A sensor pack of a few kilograms rides on this beam, high over a robot's deck, and a screen on a jointed arm hangs from it. Two upright posts, 50.8 mm deep fore and aft, stand with their inner faces 406.4 mm apart; the beam joins them flush at the top. Corner plates on the front and rear faces reach 50.8 mm along it from each end, with M6 screws at 12.7 and 38.1 mm. The sensor pack sits on top with M6 screws 60 mm apart, 12.7 mm ahead of the beam's middle. Researchers shift both items often. A 6 mm cable has to run along the beam out of harm's way. People will also push the robot by it, with up to 280 N. Ten robots a year, one beam each.

Things move often here, so fixed holes would soon be in the wrong place. Slotted rail of 50.8 × 25.4 mm, laid flat, has two slots on top, two below and one in each edge, and every item clamps wherever it is wanted.

The 50.8 mm depth matches the posts, so the corner plates lie flat across both and their screws enter the edge slots. Laid this way, the long side of the section also lies along the push, which is the larger load. The front top slot lies 12.7 mm ahead of the middle, right under the sensor pack's screws.

The slot mouths are 6.5 mm wide, so the 6 mm cable fits into a lower slot. That mouth faces down and is 0.5 mm wider than the cable, so the rail alone doesn't hold the cable in. It needs a cable tie round the beam every 100 mm or so, clear of the sensor pack and the arm, and a new one wherever a tie is cut to shift them. Since the rail does all else as supplied, the only work on it is a square cut at each end, to 406.4 mm.

The part in build123d (millimetres):

```python
"""Crossbar. It is drawn on end about its middle: z runs along the beam, x fore and aft, and y up."""

from build123d import *

RAIL, SLOT, SLOT_LIP, SLOT_WIDE, SLOT_FLOOR, CORE = 25.4, 6.5, 2.2, 14.4, 4.6, 5
DECK_W = 406.4


def rail_section(cells):
    """The section of a slotted rail that is one or two inches long in x."""
    lip, half = RAIL / 2 - SLOT_LIP, SLOT_WIDE / 2
    side = [(RAIL, SLOT / 2), (lip, SLOT / 2), (lip, half), (half + 2, half), (SLOT_FLOOR, SLOT_FLOOR - 2)]
    with BuildSketch() as s:
        RectangleRounded(cells * RAIL, RAIL, 1.5)
        for k in range(cells):
            with Locations(((k - (cells - 1) / 2) * RAIL, 0)):
                Circle(CORE / 2, mode=Mode.SUBTRACT)
                for a in [90, 270] + [180] * (k == 0) + [0] * (k == cells - 1):
                    Polygon(*side, *[(x, -y) for x, y in side[::-1]], align=None, rotation=a, mode=Mode.SUBTRACT)
        if cells == 2:
            Polygon((3, -lip), (3, -half - 1), (8, -3), (8, 3), (3, half + 1), (3, lip), (-3, lip), (-3, half + 1), (-8, 3), (-8, -3), (-3, -half - 1), (-3, -lip), align=None, mode=Mode.SUBTRACT)
    return s.sketch


cells = 2
length = DECK_W

with BuildPart() as p:
    extrude(rail_section(cells), length / 2, both=True)

result = p.part
```
